A sensor head on a drone turns ±185° on this spindle. Heights are from the top of the turret's floor; directions hold with the head facing forward.

- Floor: 1.1 mm thick, with a 3.2 mm hole. Upper bearing: a 6.2 mm bore from 10.3 to 13.6 mm.
- Drive: a 17-tooth pinion, module 0.4, 10.4 mm behind the axis, from 6.2 to 8.6 mm; ratio 35:17. At most 20 mN m at the head.
- Potentiometer, 0.8 to 3.0 mm: its rotor has a 3.92 mm hole with a flat on the left, 3.52 mm across.
- A loose stop ring, 8.3 mm inside, 10.3 mm outside and 1.4 mm thick, lies at 8.75 mm. Its tab, at radii 5.15 to 7 mm, must be pushed round from behind the axis.
- The head's floor, 1.1 mm thick, grips from left and right at 14.0 mm, 4.8 mm apart. The head steadies the end up to 18.1 mm.
- The sensor's flat cable, 2.5 × 0.2 mm, comes down inside and leaves to the right, below the gear, to coil round the spindle.

One piece can be shaft, gear and stop here, and acetal runs dry in plastic bearings, so I mould it in acetal. The wheel has 35 teeth. At 20 mN m a tooth carries 20 / 7 = 2.9 N, about 8 MPa at its root.

A 3 mm foot sits in the floor, and the step to 4 mm above it takes the head's weight. The 4 mm length has a flat, 0.08 mm oversize, that turns the potentiometer without play. Above the gear an 8 mm collar centres the stop ring and ends 0.2 mm under the upper bearing, so the spindle can't lift out. A peg on the wheel, 15° wide, pushes the ring's tab.

The bore is about 3 mm wide for the flat cable. A slot of 1.2 × 2.9 mm lets it out below the gear, where the spindle only turns the potentiometer, so the slot costs no strength in the drive. Below that a thin bore keeps the wall even.

Two notches, 4.8 mm apart and 1.2 mm high, let the head's floor lock it in turn and height.

The model, in CadQuery:

```python
"""Turret spindle. Hollow spindle with the gear wheel, the stop's peg and a window for the laser's flat cable. Its origin is on its axis, 56.4 mm below the top of the turret's floor; the head faces -y, and its left is +x."""

import math
import cadquery as cq

WALL = 1.1
TURRET_SEAT_Z = 55.3
HEAD_Z = 79.4
HEAD_SIZE = (24, 18, 4.5)
GEAR_MODULE = 0.4
WHEEL_TEETH = 35
GEAR_Z = (62.6, 65)
SPINDLE_D, SPINDLE_FLATS, SPINDLE_TIP_D, SPINDLE_FOOT_D = 6, 4.8, 4, 3
SPINDLE_NOTCH_Z = HEAD_Z - HEAD_SIZE[1] / 2
POT_SIZE = (11, 2.2)
TURRET_BOARD = (11.4, -24.5, 9, 0.8)
TURRET_BOARD_TOP = TURRET_SEAT_Z + WALL + TURRET_BOARD[3]
SPINDLE_Z = (TURRET_SEAT_Z, TURRET_SEAT_Z + WALL, TURRET_BOARD_TOP + POT_SIZE[1] + 0.15, 74.5)  # foot, thrust face, shoulder and end
STOP_RING = (8.3, 10.3, 1.4)
STOP_RADII = (5.5, 7)
STOP_WIDTH = 15


def polar(radius, angle):
    return radius * math.cos(math.radians(angle)), radius * math.sin(math.radians(angle))


def block(x, y, z):
    return cq.Workplane(origin=(x[0], y[0], z[0])).box(x[1] - x[0], y[1] - y[0], z[1] - z[0], centered=False)


def turned(profile, angle=360):
    """A revolve of (radius, height) corners about the z axis."""
    return cq.Workplane("XZ").polyline(profile).close().revolve(angle, (0, 0, 0), (0, 1, 0))


def gear(teeth, z0, z1, backlash=0.08):
    """Spur gear of 20 degrees, with a tooth on +x. Each flank is an arc through three points of its involute"""
    pitch = GEAR_MODULE * teeth / 2
    base, root, tip = pitch * math.cos(math.radians(20)), pitch - 1.25 * GEAR_MODULE, pitch + GEAR_MODULE

    def involute(r):
        a = math.acos(min(base / r, 1))
        return math.degrees(math.tan(a) - a)

    def half(r):
        return 90 / teeth - math.degrees(backlash / 2 / pitch) + involute(pitch) - involute(r)

    profile = cq.Workplane("XY", origin=(0, 0, z0)).moveTo(*polar(root, half(root) - 360 / teeth))
    for k in range(teeth):
        angle = 360 * k / teeth
        rising, falling = ([polar(r, angle + side * half(r)) for r in (root, pitch, tip)] for side in (-1, 1))
        profile = (
            profile.lineTo(*rising[0])
            .threePointArc(rising[1], rising[2])
            .lineTo(*falling[2])
            .threePointArc(falling[1], falling[0])
        )
    return profile.close().extrude(z1 - z0)


(foot, thrust, shoulder, head), (low, high) = SPINDLE_Z, GEAR_Z

wheel = gear(WHEEL_TEETH, low, high).rotate((0, 0, 0), (0, 0, 1), 90 + 180 / WHEEL_TEETH)

shaft = turned([
    (0, foot),
    (SPINDLE_FOOT_D / 2 - 0.2, foot),
    (SPINDLE_FOOT_D / 2, foot + 0.2),
    (SPINDLE_FOOT_D / 2, thrust),
    (SPINDLE_TIP_D / 2, thrust),
    (SPINDLE_TIP_D / 2, shoulder),
    (SPINDLE_D / 2 - 0.5, shoulder),
    (SPINDLE_D / 2 - 0.45, low + 1),
    (SPINDLE_D / 2 + 1, low + 1),
    (SPINDLE_D / 2 + 1, high + 1.5),
    (SPINDLE_D / 2, high + 1.5),
    (SPINDLE_D / 2 - 0.08, head),
    (0, head),
])

peg_inner, peg_outer = STOP_RADII[0], GEAR_MODULE * (WHEEL_TEETH - 2.5) / 2
peg_top = high + STOP_RING[2]
peg = turned(
    [(peg_inner, high), (peg_outer, high), (peg_outer, peg_top), (peg_inner, peg_top)], STOP_WIDTH
).rotate((0, 0, 0), (0, 0, 1), 90 - STOP_WIDTH / 2)

notch = block((SPINDLE_FLATS / 2, 6), (-5, 5), (SPINDLE_NOTCH_Z, SPINDLE_NOTCH_Z + WALL + 0.1))
tip_flat = block((SPINDLE_TIP_D / 2 - 0.4, 3), (-3, 3), (thrust, shoulder))
spindle_bore = turned([
    (0, thrust + 0.5),
    (0.68, thrust + 0.5),
    (0.72, shoulder),
    (1.4, shoulder + 1.1),
    (1.55, head),
    (0, head),
])
coil_window = block((-30, 0), (-0.6, 0.6), (shoulder, low - 0.15))

result = (
    wheel.union(shaft)
    .union(peg)
    .cut(notch)
    .cut(notch.mirror("YZ"))
    .cut(tip_flat)
    .cut(spindle_bore)
    .cut(coil_window)
)
```
